Two of these parts carry the rear drive wheel of a walk-behind machine from a steel crown plate above it, whose underside is 161 mm over the wheel's axis and 110 mm long in the direction of travel. Measured from that axis, the bought drive unit offers on each side a flat face with a 70 mm round boss standing 20 mm proud, and two M12 threads 85 mm above and 35 mm ahead and behind; outside the boss sits a motor 146 mm across or a brake 112 mm across, neither of which comes off, and a 1.5 mm shim lies against the flat face. The pair carries 8.5 kN of wheel load and 360 N m of peak drive torque, or 512 N m when the unit's spring brake closes (16 N m through the 1:32 gearbox), in wet and dirt, and 400 parts are needed a year.

The motor and brake are wider than the boss, so the drive unit can't be pushed through a closed hole. The leg therefore has a slot, open at the bottom, and drops over the boss from above.

The slot is 70.4 mm wide and ends in a half circle round the wheel's axis. Wheel load presses the boss up into that arc: 4.25 kN on 70 × 15 mm is about 4 MPa. The screws only have to clamp, take the torque and hold the unit when the machine is lifted. The slot's mouth flares by 4 mm a side to find the boss.

The leg is laser-cut from 15 mm S355. With the shim it fills 16.5 mm of the boss's 20 mm and clears the motor by 3.5 mm. It widens from 100 mm at the foot to the crown's full 110 mm, for the longest weld. Two 13 mm holes pass the M12 screws.

The model, in FreeCAD:

```python
"""Fork leg."""

import FreeCAD as App
import Part
from FreeCAD import Vector

DRIVE_D = 310
DRIVE_BOSS_D = 70
DRIVE_BOLTS = [(-35, 85), (35, 85)]
FORK_T = 15
FORK_W = 110
CROWN_Z = 316


def both_sides(half):
    """An outline that is symmetric about its upright axis, from its right half."""
    return [Vector(0, y, z) for y, z in [*half, *[(-y, z) for y, z in reversed(half)]]]


def holes(d, *centres):
    """Cutters for round holes."""
    return [Part.makeCylinder(d / 2, FORK_T, Vector(0, y, z), Vector(1, 0, 0)) for y, z in centres]


half, slot = FORK_W / 2, DRIVE_BOSS_D / 2 + 0.2
along = Vector(FORK_T, 0, 0)

corners = both_sides([(half - 5, -25), (half, CROWN_Z - DRIVE_D / 2)])
leg = Part.Face(Part.makePolygon([*corners, corners[0]])).extrude(along)
bottom_corners = [
    e for e in leg.Edges
    if abs(e.CenterOfMass.z + 25) < 0.01 and abs(e.CenterOfMass.y) > half - 6
]
leg = leg.makeFillet(5, bottom_corners)

# slot, open at the bottom, with a lead-in
sides = Part.makePolygon(both_sides([(slot, 0), (slot, -15), (slot + 4, -25)]))
top = Part.Arc(Vector(0, -slot, 0), Vector(0, 0, slot), Vector(0, slot, 0)).toShape()
opening = Part.Face(Part.Wire([*sides.Edges, top])).extrude(along)

result = leg.cut([opening, *holes(13, *DRIVE_BOLTS)]).removeSplitter()
Part.show(result)
```
